The carriage joins a cantilever arm to two 12 mm rods. Datum: midway between the rods at axis height, under the arm's centre line; x along the rods, y back.

- Rods at y ±30; four ball bushings 21 x 30.
- The rods are free over 300, with a 10 mm buffer at each end. The arm's centre line travels from -94 to 118 about their middle.
- Arm: channel open downward, 41 wide inside, web underside at z 34.5, flanges down to z 16.5. M4 at (±15, -31) and (±15, -4); 3 mm dowels at (-15, -38) and (15, 6); M3 through the right flange at y -24, z 23.
- A belt runs inside the channel, x -8.5 to 5.5.
- M3 from below: (-13.5, 0.5), (-2.5, 0.5), (-16, -11), (-4, -11). From above: (-37, -2), (-37, 10).
- Load: 50 N down at x 37, y -259.
- 300 a year.

The load makes 13 N m about the middle between the rods, so 216 N up and down. With its own 50 N shared between them, the front rod's two bushings carry 241 N and the rear rod's two 191 N the other way. Their bores must be parallel and the arm square to them. I mill the carriage from one aluminium block and bore each 21 mm seat right through, both in one set-up.

The buffers leave 280 mm and the travel takes 212, so the body can be 68 mm long. The arm's travel is centred 12 mm right of the rods' middle; the body therefore sits 12 mm left of the arm. Each bore holds two bushings end to end between circlips. At 86 x 26 mm the body leaves 2.5 mm of wall at the thinnest places round the bores, and 2 at the circlips' grooves.

Two rails, 21.5 mm high, stand up into the channel to its web, 20 mm apart so that the belt runs between them. They take the M4 threads, which end well above the bores, and the reamed dowel holes that square the arm. The right rail comes within 0.1 mm of the flange, so the side screw pulls it up without bending it.

CAD program (OpenSCAD, mm):

```openscad
// Carriage.

$fn = 96;

LEAD_IN = 0.4;
THREAD_PITCH = [[3, 0.5], [4, 0.7], [5, 0.8]];
M3_DEEP = 7.5;
M4_DEEP = 12;
CORE_PAST = 2;
GRIP_SCREWS = 11;
X_ROD_Z = 138;
X_ROD_GAP = 60;
X_BELT_Y = 294;
X_BUSH = [21, 30];  // LM12UU
CIRCLIP = [22, 1.1];  // groove of DIN 472 - 21
CARRIAGE = [68, 86, 26];
CARRIAGE_X = -12;
RAIL_X = [[-20.1, -10], [10, 20.4]];
RAIL_L = 54;
BEAM_SCREW_X = 15;
BEAM_SCREW_Y = [263, 290];
DOWEL = [3, 10];
DOWEL_DEEP = 7.5;
DOWELS = [[-BEAM_SCREW_X, 256], [BEAM_SCREW_X, 300]];
CLAMP_X = -8;
CLAMP_SCREW_Y = 0.5;
FLAG_X = -10;
FLAG_SCREW_Y = 283;
FLAG_SCREWS = 12;
CABLE_ARM_X = -37;
CABLE_ARM_SCREW_Y = [292, 304];
BEAM_WALL = 2;
BEAM_TOP = 174.5;
WEB_Z = BEAM_TOP - BEAM_WALL;
// y, z from the machine's origin, where the datum lies at 294, 138: ties the arm's right flange to the carriage
FLANGE_SCREW_AT = [270, 161];
FLANGE_THREAD = 5.5;
eps = 0.01;

function pair(gap) = [-gap / 2, gap / 2];

BEAM_SCREWS = [for (y = BEAM_SCREW_Y, x = pair(2 * BEAM_SCREW_X)) [x, y]];
CLAMP_SCREWS = [for (x = pair(GRIP_SCREWS)) [CLAMP_X + x, X_BELT_Y + CLAMP_SCREW_Y]];
FLAG_HOLES = [for (x = pair(FLAG_SCREWS)) [FLAG_X + x, FLAG_SCREW_Y]];
CABLE_ARM_SCREWS = [for (y = CABLE_ARM_SCREW_Y) [CABLE_ARM_X, y]];

low = -CARRIAGE[2] / 2;
top = CARRIAGE[2] / 2;
rail_top = WEB_Z - X_ROD_Z;

// Puts the children at each place, given from the machine's origin, at height z.
module at(places, z)
    for (p = places)
        translate([p[0], p[1] - X_BELT_Y, z])
            children();

// Blind hole down from z = 0.
module blind(d, depth)
    translate([0, 0, -depth])
        cylinder(d = d, h = depth + eps);

// Blind tapped hole down from z = 0.
module tapped(d, depth) {
    blind(d, depth);
    blind(d - lookup(d, THREAD_PITCH), depth + CORE_PAST);
}

// Bore for two bushings along z, with circlip grooves and lead-ins, centred.
module bush_bore() {
    r = X_BUSH[0] / 2;
    cylinder(r = r, h = CARRIAGE[0] + 2 * eps, center = true);
    for (side = [0, 1])
        mirror([0, 0, side]) {
            translate([0, 0, X_BUSH[1]])
                cylinder(d = CIRCLIP[0], h = CIRCLIP[1]);
            translate([0, 0, CARRIAGE[0] / 2 - LEAD_IN - eps])
                cylinder(r1 = r - eps, r2 = r + LEAD_IN + eps, h = LEAD_IN + 2 * eps);
        }
}

difference() {
    union() {
        translate([CARRIAGE_X, 0, 0])
            cube(CARRIAGE, center = true);
        // rails that stand up into the beam, the belt between them
        for (x = RAIL_X)
            translate([x[0], -CARRIAGE[1] / 2, low])
                cube([x[1] - x[0], RAIL_L, rail_top - low]);
    }

    // H7 for two bushings each
    for (y = pair(X_ROD_GAP))
        translate([CARRIAGE_X, y, 0])
            rotate([0, 90, 0])
                bush_bore();

    at(BEAM_SCREWS, rail_top)
        tapped(4, M4_DEEP);

    translate([RAIL_X[1][1], FLANGE_SCREW_AT[0] - X_BELT_Y, FLANGE_SCREW_AT[1] - X_ROD_Z])
        rotate([0, 90, 0])
            tapped(3, FLANGE_THREAD);

    // reamed for the dowels
    at(DOWELS, rail_top) {
        blind(DOWEL[0] - 0.01, DOWEL_DEEP);
        blind(DOWEL[0] - 0.2, DOWEL_DEEP + CORE_PAST);
    }

    at(CABLE_ARM_SCREWS, top)
        tapped(3, M3_DEEP);

    at(concat(FLAG_HOLES, CLAMP_SCREWS), low)
        mirror([0, 0, 1])
            tapped(3, M3_DEEP);
}
```
